- One side wall of a closed 230 V electrical box in a kiosk's cabinet, the side with the isolator that staff switch by hand.
- Back edge: closes tightly on a flat steel plate. Ends: close tightly on the box's roof and floor, 700 mm apart inside. Both are 1.2 mm sheet, with their front edges folded outward into 24 mm lips at an inside radius of 2 mm.
- Front: a removable cover on a foam gasket, 200 mm in front of the plate. The gasket needs a flat land at least 15 mm wide.
- Cover screws: 3.5 mm tapping screws, 14 mm outside the wall's inner face, at mid-height and 250 mm above and below.
- Isolator: 22 mm thread, 190 mm below mid-height, 110 mm in front of the plate.
- The full width inside must stay open for switchgear.
- Indoors, with water hoses elsewhere in the cabinet; 100 a year.

A wall 700 long and 200 deep needs a gasket land that doesn't narrow the opening, so its front edge is folded outward into a 24 mm lip. Past the bend about 20 mm of it is flat, against the 15 that the gasket asks for. The lip also stiffens the free edge between the cover screws.

The part is 1.2 mm DC01 sheet, cut by laser and bent once with an inside radius of 2 mm, so it needs no tool of its own. It is welded into the box and powder coated with it. Three 2.7 mm holes in the lip take the tapping screws directly. The isolator gets a 22.3 mm hole, which passes its 22 mm thread. The back edge and both ends of the wall are left plain for tight welds. The lip runs 0.7 mm further at each end, because the roof and floor bend away there into their own lips: plain ends would leave a gap of 0.7 mm at the lip's rear face and 3.2 mm at its front. The longer lip touches them at its rear face, and leaves a groove 2.5 mm wide at its front. Weld fills both grooves, and the small notch beside each at the end of the wall's own bend. It is ground flush before coating, because the gasket crosses it.

The model, in build123d:

```python
"""Box switch side, drawn lying on its inner face: x points up from mid-height, and y forward from the plate."""

from functools import cache
from build123d import *

PLATE = 2  # the steel plate behind the box
THIN = 1.2  # the box's sheet
BEND = 2  # inside radius on the brake
TUBE = 40
SEAM_Y = 1477  # from the kiosk's front to the middle of the legs that carry the plate
PILOT_SMALL = 2.7
PANEL_Z = 630
PANEL_Y = SEAM_Y + TUBE / 2 + PLATE
BOX_H = 700
BOX_D = 200
BOX_LIP = 24
BOX_SCREW_IN = 10
LIP_OVER = 0.7  # the lip's ends reach so much further, to touch the bends of roof and floor; weld fills the groove in front and is ground flush
ISOLATOR_AT = (PANEL_Y + 110, 440)
ON = (Align.CENTER, Align.CENTER, Align.MIN)


def facing(origin, z, x=None):
    return Plane(origin, x_dir=x, z_dir=z).location


def rod(start, way, d, length, mode=Mode.ADD):
    with Locations(facing(start, way)):
        Cylinder(d / 2, length, align=ON, mode=mode)


def strip(points, t, radius, plane=Plane.XY):
    """The section of a bent sheet: its middle line through the points, and the inside radius of its bends."""
    points = [Vector(p) for p in points]
    ways = [(b - a).normalized() for a, b in zip(points, points[1:])]
    with BuildSketch(plane) as section:
        with BuildLine():
            starts, ends = ([p + Vector(-u.Y, u.X) * side for side in (-t / 2, t / 2)] for p, u in ((points[0], ways[0]), (points[-1], ways[-1])))
            for here, end, side in zip(starts, ends, (-t / 2, t / 2)):
                for corner, u, v in zip(points[1:], ways, ways[1:]):
                    axis = u.cross(v).normalized()
                    before, after = u.cross(axis), v.cross(axis)
                    centre, r = corner - (before + after) * (radius + t / 2) / (1 + u.dot(v)), radius + t / 2 - side * axis.Z
                    Line(here, centre + before * r)
                    ThreePointArc(centre + before * r, centre + (u - v).normalized() * r, here := centre + after * r)
                Line(here, end)
            Line(*starts)
            Line(*ends)
        make_face()
    return section.sketch


BOX_SCREW_OUT = BOX_LIP - BOX_SCREW_IN
ALONG_SIDE = (-250, 0, 250)


def box_wall(length, screws):
    """A wall of the electrical box: z = 0 is its inside, y = 0 stands on the plate, and its lip is folded outward as a gutter."""
    with BuildPart() as wall:
        extrude(strip([(0, THIN / 2), (BOX_D - THIN / 2, THIN / 2), (BOX_D - THIN / 2, BOX_LIP)], THIN, BEND, Plane.YZ), length / 2, both=True)
        for x in screws:
            rod((x, BOX_D, BOX_SCREW_OUT), (0, -1, 0), PILOT_SMALL, THIN, Mode.SUBTRACT)
    return wall.part


@cache
def make_box_switch_side():
    with BuildPart() as side:
        add(box_wall(BOX_H, ALONG_SIDE))
        with Locations(*[(end * (BOX_H + LIP_OVER) / 2, BOX_D, BEND + THIN) for end in (-1, 1)]):
            Box(LIP_OVER, THIN, BOX_LIP - BEND - THIN, align=(Align.CENTER, Align.MAX, Align.MIN))
        with Locations((ISOLATOR_AT[1] - PANEL_Z, ISOLATOR_AT[0] - PANEL_Y)):
            Hole(22.3 / 2)
    return side.part


result = make_box_switch_side()
```
